Buyers judge this little flying camera by its lens. The part is the rim round it, and should pass for the rim of a real camera after months of wiping and pocketing.

All sizes are about the lens axis, z forward from the craft's flat nose:

- it goes over a black face 9.4 mm across that ends at z 3.5, and is bonded to it;
- it rests against the nose at z 0;
- it carries a separate coloured ring, 12.0 mm outside, 11.0 mm bore, 1.0 mm long, which is pushed on from the front and must stop at a fixed depth;
- the nose has a wall 6.5 mm to each side of the axis.

There is no load beyond handling. The shop needs 100,000 a year.

A plated moulding would be cheaper, but plating can wear through at the edges. Aluminium 6061-T6 with a clear anodised layer keeps its look, because the layer grows out of the metal. Tube stock wastes little, and every main surface is round, so the part is turned.

The bore is 9.5 mm, 0.05 mm a side over the face. The rear half is 11.6 mm across and 1.7 mm long. Ahead of it a land of 10.94 mm takes the ring with 0.03 mm a side for the bond, and the shoulder between them stops the ring. The land runs on 0.7 mm past the ring, so the ring looks inlaid.

Two grooves, 0.4 mm wide and 0.2 mm deep, suggest a focusing ring. A fine V line, 0.25 mm deep, is scored across the front face. Tumbling takes off the burrs before anodising.

CAD program (CadQuery, mm):

```python
"""Bezel."""

import math
import cadquery as cq

CEMENT = 0.1
FACE_D = 9.4
BEZEL_D, BEZEL_L, BEZEL_STEP = 11.6, 3.4, 1.7
BEZEL_GROOVES, BEZEL_GROOVE = (2.0, 2.7), (0.4, 0.2)  # from the front; width and depth
BEZEL_SEAM, BEZEL_SEAM_ANGLE = 0.25, 60  # a level line across its face: depth, and the angle of its V
RING_BORE = 11.0
BEZEL_CHAMFER = 0.2
BEZEL_LAND, BEZEL_BORE = RING_BORE - 0.06, FACE_D + CEMENT


width, depth = BEZEL_GROOVE
grooves = (
    cq.Workplane("XZ")
    .pushPoints([(BEZEL_D / 2, BEZEL_L - at - width / 2) for at in BEZEL_GROOVES])
    .rect(2 * depth, width)
    .revolve(360, (0, 0, 0), (0, 1, 0))
)

half = BEZEL_SEAM * math.tan(math.radians(BEZEL_SEAM_ANGLE / 2))
seam = (
    cq.Workplane("YZ")
    .polyline([(0, BEZEL_L - BEZEL_SEAM), (half, BEZEL_L), (-half, BEZEL_L)])
    .close()
    .extrude(BEZEL_D / 2, both=True)
)

bezel = (
    cq.Workplane("XY")
    .circle(BEZEL_D / 2)
    .extrude(BEZEL_L - BEZEL_STEP)
    .faces(">Z")
    .workplane()
    .circle(BEZEL_LAND / 2)
    .extrude(BEZEL_STEP)
    .faces(">Z")
    .edges()
    .chamfer(BEZEL_CHAMFER)
    .cut(grooves)
    .faces(">Z")
    .workplane()
    .hole(BEZEL_BORE)
    .cut(seam)
)

result = bezel
```
